- Needed: 1,000 a year, one for each welding robot. It is the pivot on one side of the wrist, and carries a drive shaft on the same axis.
- Datum: the wrist housing's side face, z = 0, z outward.
- Wrist housing: 30 mm bore, 14 mm deep; four M4 threads, 9 mm deep, at 20 mm radius and 70°, 110°, 250° and 290°.
- Support bearing in the forearm: 50 x 65 x 7 mm, z = 6 to 13. It, not the housing's bore, must set the pivot's centre. The piece is fitted from outside with this bearing already on it.
- Drive shaft's bearings: 10 x 26 x 8 mm at z = 0 to 8, 10 x 22 x 6 mm at z = 10 to 16; a 13 mm shaft collar between them.
- A pulley hub turns from z = 16.5.
- Loads: about 500 N across the pivot; up to 1.15 kN on the larger shaft bearing. The wrist swings through 235°.

Three bearings share one axis within 16 mm of length, so the trunnion is turned. Journal, spigot and inner seat come from one chucking.

The support bearing sits on a 50 mm journal, against a 54 mm shoulder at z = 13. It is pushed on from the wrist's side, and the pair then goes into the forearm together. The spigot is 29.85 mm in a 30 mm bore. Its 0.15 mm of play lets the bearing find the centre before the screws are tightened.

The shaft's bearings have N7 seats on both sides of a 2 mm shoulder, whose 19 mm bore clears the collar.

Four M4 screws fit between the shaft's seats and the journal. Their heads are sunk 4 mm, flush at z = 16 and clear of the pulley. That leaves only 1.25 mm of metal outside each pocket at the journal's end, so the piece is C45 steel.

The model, in OpenSCAD:

```openscad
// Trunnion.

$fn = 96;

K5 = 0.003;
N7 = 0.01;
eps = 0.5;

CLEAR_4 = 4.5;  // ISO 273

// outside; the ball bearings are to ISO 15
BEARING_6000 = 26;
BEARING_6900 = 22;
TRUNNION_Y = 78;
SHAFT_Y = 65;
SHAFT_COLLAR = [8, 10];

TRUNNION_START = -2;
TRUNNION_END = 16;
FLANGE_Z = TRUNNION_Y - SHAFT_Y;

SCREW_CIRCLE = 20;  // radius
SCREW_ANGLES = [70, 110, 250, 290];
SCREW_SINK = 7.5;   // diameter of the counterbore
SCREW_FACE = 12;    // height of the face that the counterbore ends on

// The seats of a shaft's two bearings, with a shoulder between them, from the top down.
function bearing_bores(start) =
    let (large = (BEARING_6000 - N7) / 2, small = (BEARING_6900 - N7) / 2)
    [
        [11.4, TRUNNION_END],
        [small, TRUNNION_END - 0.4],
        [small, SHAFT_COLLAR[1]],
        [9.5, SHAFT_COLLAR[1]],
        [9.5, SHAFT_COLLAR[0]],
        [large, SHAFT_COLLAR[0]],
        [large, start + 0.4],
        [13.4, start]
    ];

TRUNNION_OUTSIDE = [
    [14.5, TRUNNION_START],
    [14.925, TRUNNION_START + 0.5],
    [14.925, 0],
    [24.5, 0],
    [25 + K5, 0.5],
    [25 + K5, FLANGE_Z],
    [27, FLANGE_Z],
    [27, TRUNNION_END]
];

module trunnion_holes() {
    for (a = SCREW_ANGLES)
        rotate([0, 0, a])
            translate([SCREW_CIRCLE, 0, 0]) {
                translate([0, 0, -eps])
                    cylinder(d = CLEAR_4, h = SCREW_FACE + 2 * eps);
                translate([0, 0, SCREW_FACE])
                    cylinder(d = SCREW_SINK, h = TRUNNION_END - SCREW_FACE + eps);
            }
}

difference() {
    rotate_extrude()
        polygon(concat(TRUNNION_OUTSIDE, bearing_bores(TRUNNION_START)));
    trunnion_holes();
}
```
